In a compressor's brazed cooler, one flat tube carries the compressed air from header to header while a fan blows across it.

Datum: the middle of the core. The headers' facing walls are 560 mm apart. Each has a slot 56.1 × 6.1 mm with 2.55 mm corner radii, 13 mm deep; the header's wall is 10 mm thick, and the slot's last 3 mm only notch its sides. Folded fins lie on both flat faces over the full 560 mm and are brazed to them.

It passes 1,890 l/min of air, measured at the intake, at 10 bar and up to 95 °C. Relief is at 12.5 bar and the test at 19 bar. The faces must not bulge, or the fins tear off. Number needed: 1,500 a year.

A flat tube with one open bore would bulge at 19 bar, so the section needs ties between its faces. A multi-port extrusion in 6063 has them built in, and each tube is then only a saw cut.

The outside is 56 × 6 mm, which leaves 0.05 mm all round in the slots for the braze. Inside are twelve ports, 3.2 × 3.4 mm, with webs of 1.2 mm. The faces are 1.3 mm thick and span only 3.2 mm: 1.9 × 3.2² / (2 × 1.3²) = 6 MPa at the test.

The ports add up to 131 mm². At 10 bar, air drawn in at 20 °C enters them at about 28 m/s when it is at 95 °C, and slows toward 22 m/s as it cools. This speed helps the heat across and costs some pressure.

At 585 mm long, the tube reaches 2.5 mm past each header's wall. Its ends stand in the side notches with 0.5 mm to spare, clear of the braze at the wall.

CAD program (FreeCAD, mm):

```python
"""Air tube. y starts at the outer face of one header, so the middle of the core is at y = 320; x and z start at the tube's own middle."""

import FreeCAD as App
import Part
from FreeCAD import Vector

COOLER_L = 640
HEADER_W = 40
COOLER_WALL = 10
BORE_R = 3
TUBE_H = 6
TUBE_W = 56
SLOT_DEEP = COOLER_WALL + BORE_R

TUBE_R = 2.5
TUBE_SEAT = SLOT_DEEP - 0.5
TUBE_Y = HEADER_W - TUBE_SEAT, COOLER_L - HEADER_W + TUBE_SEAT
AIR_PORTS = (12, 3.2, 3.4)
PORT_WEB = 1.2


def make_tube(ports, higher=0):
    count, width, height = ports
    start, end = TUBE_Y
    tube_h = TUBE_H + higher
    port_h = height + higher

    tube = Part.makeBox(TUBE_W, end - start, tube_h, Vector(-TUBE_W / 2, start, -tube_h / 2))
    long_edges = [e for e in tube.Edges if e.BoundBox.YLength > TUBE_W]
    tube = tube.makeFillet(TUBE_R, long_edges)

    pitch = width + PORT_WEB
    first_x = -(count - 1) * pitch / 2 - width / 2
    bores = [
        Part.makeBox(width, end - start + 2, port_h, Vector(first_x + i * pitch, start - 1, -port_h / 2))
        for i in range(count)
    ]
    return tube.cut(bores)


ports = AIR_PORTS
higher = 0

result = make_tube(ports, higher)
Part.show(result)
```
